Please design the wing rib just inboard of the aileron servo on a 3.2 m survey drone; 200 a year, as both wings use it. It holds the thin skins in shape and carries one side of the servo's frame. The servo pushes with up to 55 N.

Datum: the main spar's rear face, on the wing's chord plane.
- The spar is 8 mm thick and swept 5.7°. It has a round 9 mm mortise, centred 7.4 mm above the plane.
- The aileron's hinge spar begins 94 mm aft.
- The skins' inner faces lie 24.5 mm above and 9.7 mm below at the front, and 11.6 and 4.6 mm at the rear, on the wing's section.
- The servo frame is bonded to the outboard face, from 26 to 74 mm aft. It tilts 3.5°: it reaches from 9 mm below to 2 mm above the plane at its front, and from 6 mm below to 5 mm above at its rear. Its lead, with a three-way plug, leaves at 42 to 58 mm and runs inboard.

A rib here has two jobs that compete: a face to glue the servo's frame to, and a way for its lead. I cut it from 3 mm plywood on the laser, which gives the section's curve for nothing and glues well to skin and spruce.

It fills the space between the spars, about 94 mm, and stands 0.1 mm inside each skin for glue. A tenon 8 mm high reaches halfway through the spar. Its corners, 8.5 mm across, fit the round 9 mm mortise, so the rib sets its own height and place before the glue goes on.

One slot of 44 × 14 mm lets the lead and its plug through and saves weight. It starts 3.5 mm below the chord plane, so a strip of rib stays under it, at least 3.5 mm high. The servo frame is glued along that strip and behind the slot's end. Its share of 55 N there is a small load for the joint.

The model, in CadQuery:

```python
"""The wing rib just inboard of the aileron servo, drawn flat.
The solid's x runs aft, its y up from the chord plane, and its z through the thickness; the main spar's rear face is at x = 3."""

from math import cos, radians, tan
import cadquery as cq

BOND = 0.1  # glue line
HALF_SPAN, ROOT_X = 1600, 130
WING_TE = 166  # the straight trailing edge
ROOT_CHORD, TAPER = 345, 0.092
LAND = 3
WING_SLOPES = {1: 10, -1: 4}  # the flat rear of the upper and the lower surface against the chord
SPAR_THICK = 8
SPAR_ROOT_Y = -82
SPAR_SWEEP = 0.1
RIB = 3
ROOT_RIB = 6
AILERON_HORN_X = 1000
FLAP_CHORD = 55
SWING_GAP = 8
STRIP = 6
BAY = (-52, 12, -31, 17, -5, 6.4)  # the servo's frame about its output
RIB_TENON = 8  # its height in the spar


def wing_foil(x, side, out=0.0):
    """One surface of the wing behind its crest, as the crest, the knee where the flat rear begins, and the tail; out lays a skin on it.
    A straight taper that rounds off into the raked tip."""
    chord = (ROOT_CHORD - TAPER * (x - ROOT_X)) * (1 - (x / (HALF_SPAN + 2)) ** 6) ** 0.44
    nose, tail = WING_TE - chord, WING_TE - LAND
    c, s = tail - nose, tan(radians(WING_SLOPES[side]))
    crest, rear = 0.54 * s * c + out, out / cos(radians(WING_SLOPES[side]))
    return (nose + 0.32 * c, side * crest), (nose + 0.6 * c, side * (0.4 * s * c + rear)), (tail + rear / s, 0)


def height(x, y, side, out=0.0):
    """How high that side of the wing lies over its chord plane, between the crest and the knee."""
    (y0, z0), (y1, z1), _ = wing_foil(x, side, out)
    return z0 + (z1 - z0) * ((y - y0) / (y1 - y0)) ** 2


def rib_edge(x, side, front, rear):
    """The rib's edge under one skin: three poles of a Bezier curve from the front to the knee, and the rear end of the flat."""
    (y0, z0), (y1, z1), (y2, z2) = wing_foil(x, side, -BOND)
    start = (front, height(x, front, side, -BOND))
    middle = ((front + y1) / 2, z0 + (z1 - z0) * (front - y0) / (y1 - y0))
    end = (rear, z1 + (z2 - z1) * (rear - y1) / (y2 - y1))
    return start, middle, (y1, z1), end


def spar_y(x):
    return SPAR_ROOT_Y + SPAR_SWEEP * (x - (ROOT_X + ROOT_RIB + 0.7))


def spar_middle(x):
    return sum(height(x, spar_y(x), side) for side in (1, -1)) / 2


x = AILERON_HORN_X + BAY[0] - RIB / 2
thick = RIB
front = spar_y(x + thick / 2) + SPAR_THICK / 2 + BOND / 2
rear = WING_TE - (FLAP_CHORD + SWING_GAP + STRIP)

upper = rib_edge(x + thick / 2, 1, front, rear)
lower = rib_edge(x + thick / 2, -1, front, rear)

# the tenon reaches halfway through the spar, from behind
tenon_end = spar_y(x) + BOND
tenon_low, tenon_high = spar_middle(x) - RIB_TENON / 2, spar_middle(x) + RIB_TENON / 2

result = (
    cq.Workplane("XY")
    .moveTo(*lower[0])
    .bezier(lower[1:3], includeCurrent=True)
    .lineTo(*lower[3])
    .lineTo(*upper[3])
    .lineTo(*upper[2])
    .bezier([upper[1], upper[0]], includeCurrent=True)
    .lineTo(front, tenon_high)
    .lineTo(tenon_end, tenon_high)
    .lineTo(tenon_end, tenon_low)
    .lineTo(front, tenon_low)
    .close()
    .pushPoints([(spar_y(x) + 47, 3.5)])
    .slot2D(44, 14)
    .extrude(thick / 2, both=True)
)
```
